Cabinet doors 813 mm wide must stay open outdoors in a 15 m/s wind, and one hand must release them. This link joins the door to the frame near the floor. Datum: the door's upright hinge axis, seen from above with the door shut.

- The frame's pin is 170 mm to the left and 62 mm behind the axis.
- The door's pin is 380 mm to the left and 62 mm behind; it moves with the door.
- Both pins are shoulder screws, 8 mm thick, with 5 mm between seat and head.
- The door swings 100° toward the front. The link must stop it there, hold it, and let it close fully.
- Wind on the open door puts up to 810 N into the link, in the direction that shuts the door.
- 200 links a year, exposed to weather whenever a door is open.

Between shut and open, the distance between the pins grows from 210 to 480 mm. A flat strip with an eye and a long slot follows that without a second joint. The slot lets the pin run from 206 to 480 mm, so it stops the door at 100° and leaves 4 mm spare when shut.

At the open end a 12 mm notch turns off sideways, and its inner wall leans back by 15°. The hand pushes the strip aside to drop the pin in; wind that tries to shut the door then presses the pin deeper. Wind from the other side pulls the pin against the notch's outer wall. If that wall leaned too, it would be 14° from square to the pull. That takes a friction of tan 14° = 0.25 to hold, and steel on steel gives 0.15 to 0.2, so the strip would slide off and the next gust could shut the door on someone. The outer wall is therefore square to the strip. The pin sits 12 mm off the strip's middle, so the pull points atan(12 / 480) = 1.4° into the notch, and the pin stays in without friction.

The square wall makes the notch 3 mm wider at its bottom and leaves 7.0 mm of metal outside it. The pin can move 3.4 mm there when the wind turns, which lets the door rock by 1.4°, about 20 mm at its free edge.

The strip is 4.76 mm mild steel, laser cut and zinc plated, which leaves 0.24 mm of play under the screw heads. It is 28 mm wide, with 19.7 mm of metal beside the slot. That buckles at π² × 205 000 × 177 / 480² = 1550 N if both sides share the load. In the notch one side takes most of it. One side alone has 88 mm⁴ along the slot, and the whole strip between eye and slot has 252 mm⁴; together they buckle at about 980 N. That leaves little over the 810 N, and the 3.4 mm of play adds a knock each time the wind turns, so the hold is to be tested with gusts from both sides.

CAD program (CadQuery, mm):

```python
"""Feeder door stay.

The frame's pin is the origin, x runs along the strip to the door's pin, and z is up.
With the door shut, x points left and the notch faces the rear, away from the door.
"""

import math
import cadquery as cq

STRIP = 4.76
DOOR_W = 813
END_DOOR_W = 407
DOOR_SWING = 100
HINGE_Y = -30
STAYS = {DOOR_W: (170, 380), END_DOOR_W: (85, 145)}  # the stay's post and the door's pin, left of the hinge
STAY_Y = 32
STAY_W = 28
STAY_NOTCH = (12, -105)  # length of the notch that holds the door open, and angle of its inner wall
SHOULDER_D = 8
SHOULDER_HOLE = 8.3


def polar(r, angle, centre=(0, 0)):
    return centre[0] + r * math.cos(math.radians(angle)), centre[1] + r * math.sin(math.radians(angle))


def stay_reach(width):
    """From the stay's post to the door's pin when the door is wide open."""
    post, pin = STAYS[width]
    y = STAY_Y - HINGE_Y
    open_pin = polar(y, DOOR_SWING + 90, polar(-pin, DOOR_SWING))
    return math.dist(open_pin, (-post, y))


def slot(body, start, end):
    """Guides a shoulder screw whose middle runs along x from start to end, and stops it there."""
    return body.moveTo((start + end) / 2, 0).slot2D(abs(end - start) + SHOULDER_D, SHOULDER_HOLE).cutThruAll()


width = DOOR_W

(post, pin), reach, (notch, lean) = STAYS[width], stay_reach(width), STAY_NOTCH
mouth = (reach - (SHOULDER_HOLE - SHOULDER_D) / 2, 0)

stay = (
    cq.Workplane("XY")
    .moveTo(reach / 2, 0)
    .slot2D(reach + STAY_W, STAY_W)
    .extrude(STRIP)
    .moveTo(*polar(notch / 2, lean, (reach, 0)))
    .slot2D(notch + STAY_W, STAY_W, lean)
    .extrude(STRIP)
    .moveTo(0, 0)
    .circle(SHOULDER_HOLE / 2)
    .cutThruAll()
)
stay = slot(stay, pin - post - 4, reach)
bottom = polar(notch, lean, mouth)
stay = (
    stay.polyline([mouth, bottom, (mouth[0], bottom[1])])  # the outer wall is square to the strip, so that a pull doesn't slide the pin out
    .close()
    .offset2D(SHOULDER_HOLE / 2)
    .cutThruAll()
)

result = stay
```
